- Brings the light of three indicator lamps from a circuit board down to the outer skin of a cover, so that each shows as its own window.
- Datum: the board's lower face, above the middle window. The lamps sit on that face.
- Windows: three, 7.75 mm apart in a row that runs toward the wall. Each is 6 x 4 mm (4 along the row) with 1.5 mm corners, measured 29 mm below the datum, and widens upward by 0.6 degrees a side.
- The cover is 2.5 mm thick. Its outer skin lies 17.3, 20.8 and 24.0 mm below the datum at the three windows, deepest at the wall side.
- Room: 12 mm each way along the row. A 6 mm post stands 9 mm to the right and 8.75 mm toward the wall.
- Fitted from above, before the board.
- Indoor air, wiped with a damp cloth. 300,000 a year.

Three loose light pipes would mean 900,000 small pieces to place, so I join them with a shelf and mould one piece in polycarbonate, which passes light and is tough enough to be wiped.

Each post follows its window's taper with 0.05 mm of clearance a side. The taper serves as draft too, and lets the piece drop in easily and sit central to 0.05 mm before it is glued. The lower ends are cut to the cover's curve, so that at the right height they finish flush and leave no ledge for dirt.

The tapers alone don't stop the piece at that height. The clearance would let it sink 0.05 / tan 0.6° = 4.8 mm before they meet, and the posts would stick out of the cover by as much. So each post has a shoulder 1 mm wide on its left and right sides, shaped to rest on the cover's inner face, 2.5 mm inside the skin. The shoulders run up to the shelf, so that the mould still opens straight.

The shelf is 9 x 21 x 1.5 mm, which passes the neighbouring post. Its top stays 1.5 mm below the board to leave room for the lamps. Some light will leak through the shelf from one post to the next. I keep it thin for that reason, and the posts are at least 3 mm apart below it.

CAD program (OpenSCAD, mm):

```openscad
/*
Lamp guide, in the whole unit's frame: x to the right, y toward the wall, z up.

The brief's datum, on the board's lower face, is at (328, -150.75, 44).
*/

$fn = 96;

DEPTH = 233;
DRAFT = 0.6;
BELLY = 135;  // height of the foremost line
CHIN = [[115, 62], [300, 14]];  // radius and sweep of the arcs below it
WALL = 2.5;  // the cover's thickness
LAMPS_AT = [for (k = [0:2]) [328, -158.5 + 7.75 * k]];
LAMP = [6, 4];
DISPLAY_Z = 44;
SHOULDER = 1;  // width on the left and right of each post

// A rounded bar of that size at z0, drafted wider toward z1.
module taper(size, z0, z1, r = 1, grow = 0) {
    h = z1 - z0;
    hull()
        for (x = [-1, 1], y = [-1, 1])
            translate([x * (size[0] / 2 - r), y * (size[1] / 2 - r), z0])
                cylinder(h = h, r1 = r + grow, r2 = r + grow + h * tan(DRAFT));
}

// The posts end on the second arc of the chin, the cover's outer skin; their shoulders rest on its inner face
r0 = CHIN[0][0];
sweep = CHIN[0][1];
r1 = CHIN[1][0];
chin_y = -DEPTH + r0 + (r1 - r0) * cos(sweep);
chin_z = BELLY + (r1 - r0) * sin(sweep);

// The space above the arc, over the length of the row of lamps
module chin(inset = 0) {
    front = LAMPS_AT[0][1] - LAMP[1];
    back = LAMPS_AT[2][1] + LAMP[1];
    arc = [
        for (y = [front:0.5:back])
            [y, chin_z - sqrt(pow(r1 - inset, 2) - pow(y - chin_y, 2))]
    ];
    translate([LAMPS_AT[1][0], 0, 0])
        rotate([90, 0, 90])
            linear_extrude(height = 2 * (LAMP[0] + 3), center = true)
                polygon(concat(arc, [[back, DISPLAY_Z], [front, DISPLAY_Z]]));
}

module bar() {
    taper(LAMP, 15, DISPLAY_Z - 1.5, 1.5, -0.05);
}

module shoulders() {
    taper([LAMP[0] + 2 * SHOULDER, LAMP[1] - 1], 15, DISPLAY_Z - 1.5, 0.5, -0.05);
}

module guide() {
    translate([LAMPS_AT[1][0], LAMPS_AT[1][1], DISPLAY_Z - 3])
        linear_extrude(height = 1.5)
            square([LAMP[0] + 3, 21], center = true);

    intersection() {
        chin();
        for (p = LAMPS_AT) translate(p) bar();
    }
    intersection() {
        chin(WALL);
        for (p = LAMPS_AT) translate(p) shoulders();
    }
}

guide();
```
